- Supports one side of a work table that overhangs a steel bench.
- Datum: the bench leg's face at X 0, the table's underside at Z 0, the screw row at Y 0; Y points away from the table's side edge.
- Leg: a flat face from Y −32 to Y 29 with three M6 threads at Z −42, −137 and −237.
- Table: steel sheet whose side edge is at Y −135. Its front lip hangs down to Z −32, with its inner face at X 447 and a 3 mm inner bend radius. The bracket is joined to it for good.
- Worst load: 500 N on the table's outer corner, at X 450, all on this bracket.
- Indoors, dry, often bumped.
- 300 a year.

The leg's screws sit 135 mm inboard of the table's edge, so the bracket is an L in plan: one flange on the leg, one web under the edge. It is laser-cut from 5 mm S235, bent once, welded to the table and powder coated.

The web is 272 mm deep near the leg and tapers to 43 mm at X 265. There the corner load gives 500×185 / (5×43²/6) = 60 MPa. It ends at X 444, clear of the lip's bend radius, and no lower than the lip.

The flange is the weaker part. Beyond the leg it stands free, and the web twists it with 500×0.45 = 225 N m. That is 3×225,000 / (272×5²) = 99 MPa in shear, which S235 bears. Over the 97 mm between leg and web it also twists by 225,000×97 / (79,000×272×5³/3) = 0.024 rad, so the table's corner droops about 11 mm unless the top helps. That is this bracket's weak spot.

The model, in CadQuery:

```python
"""Near bracket, in the bench's frame: the brief's datum lies at X 345, Y -240, Z 927, and the axes point the same way."""

import cadquery as cq

M6_CLEAR = 6.6
BENCH = 345
LEG_CHAMFER = 275
LEG_SIDE = 205
HEAVY_STEEL = 5
STEEL = 3
TABLE_TOP, TABLE_END, TABLE_HALF, TABLE_LIP = 930, 795, 375, 35
GUSSET, TABLE_SCREWS = ((610, 884), (400, 655)), (690, 790, 885)
TABLE_SCREW_AT = (LEG_SIDE + LEG_CHAMFER) / 2

(x0, z0), (x1, z1) = GUSSET
side, end = -LEG_SIDE - 8, TABLE_END - 2 * STEEL
inner_x, inner_y = BENCH + HEAVY_STEEL, -TABLE_HALF + HEAVY_STEEL

# The folded sheet; its inner radius is one thickness.
bracket = (
    cq.Workplane("XY", origin=(0, 0, z1))
    .polyline([
        (BENCH, side), (BENCH, -TABLE_HALF), (end, -TABLE_HALF),
        (end, inner_y), (inner_x, inner_y), (inner_x, side),
    ])
    .close()
    .extrude(TABLE_TOP - STEEL - z1)
)
middle = (z1 + TABLE_TOP - STEEL) / 2
for corner, radius in (
    ((BENCH, -TABLE_HALF, middle), 2 * HEAVY_STEEL),
    ((inner_x, inner_y, middle), HEAVY_STEEL),
):
    bracket = bracket.edges("|Z").edges(cq.selectors.NearestToPointSelector(corner)).fillet(radius)

holes = (
    cq.Workplane("YZ", origin=(BENCH, 0, 0))
    .pushPoints([(-TABLE_SCREW_AT, z) for z in TABLE_SCREWS])
    .circle(M6_CLEAR / 2)
    .extrude(HEAVY_STEEL)
)

waste = (
    cq.Workplane("XZ", origin=(0, inner_y, 0))
    .polyline([
        (x1, z1), (x1, z1 - 5), (end + 5, z1 - 5),
        (end + 5, TABLE_TOP - TABLE_LIP), (end, TABLE_TOP - TABLE_LIP), (x0, z0),
    ])
    .close()
    .extrude(HEAVY_STEEL)
)

result = bracket.cut(holes).cut(waste)
```
